For the crank of a bench coil winder, design the handle that the right hand holds through thousands of turns at about 80 a minute, pushing with up to 50 N. It spins on a fixed steel pin, 10 mm in diameter and 50.8 mm long between the flat face of the wheel's boss and a head 14 mm across and 4.5 mm high; the head must not touch the palm. At its lowest point the pin's axis is only 29 mm above the level of the bench top, so the winder stands at the bench's edge: the bench ends 27 mm short of the boss's face, and the hand swings past it in free air. A yearly need of 2,000 can pay for one small mould.

Two thousand a year justify a mould, and bakelite comes out of it hard and smooth, ready to hold. The outside widens from 16 mm at the wheel to 21 mm at the free end over 56 mm. The taper stops the hand from sliding off and lets the piece leave the mould. A 2 mm radius rounds the outer end.

The grip runs directly on the steel pin. A push of 50 N over 10 x 50 mm is only 0.1 MPa, so no bush is needed. A moulded hole needs taper, so the bore is drilled straight afterwards to 10.2 mm, which leaves 0.2 mm on the pin. It bears over 50 mm, 0.8 mm less than the pin's length, so the grip cannot be clamped.

A recess 14.6 mm across and 6 mm deep hides the pin's head at least 0.7 mm below the end. The wall is about 3 mm round the bore at the neck and at the recess's floor.

The part in CadQuery (millimetres):

```python
"""Grip."""

import cadquery as cq

GRIP_L, GRIP_NECK_D, GRIP_END_D, GRIP_BORE, GRIP_RECESS_D, GRIP_RECESS = 56, 16, 21, 10.2, 14.6, 6


def turned(outline):
    """A body of revolution from (diameter, z) corners."""
    return (
        cq.Workplane("XZ")
        .polyline([(d / 2, z) for d, z in outline])
        .close()
        .revolve(360, (0, 0), (0, 1))
    )


GRIP_HOLLOW = [(GRIP_BORE, 0), (GRIP_BORE, GRIP_L - GRIP_RECESS), (GRIP_RECESS_D, GRIP_L - GRIP_RECESS), (GRIP_RECESS_D + 0.2, GRIP_L)]

result = (
    turned([(0, 0), (GRIP_NECK_D, 0), (GRIP_END_D, GRIP_L), (0, GRIP_L)])
    .edges(">Z")
    .fillet(2)
    .cut(turned(GRIP_HOLLOW + [(0, GRIP_L), (0, 0)]))
)
```
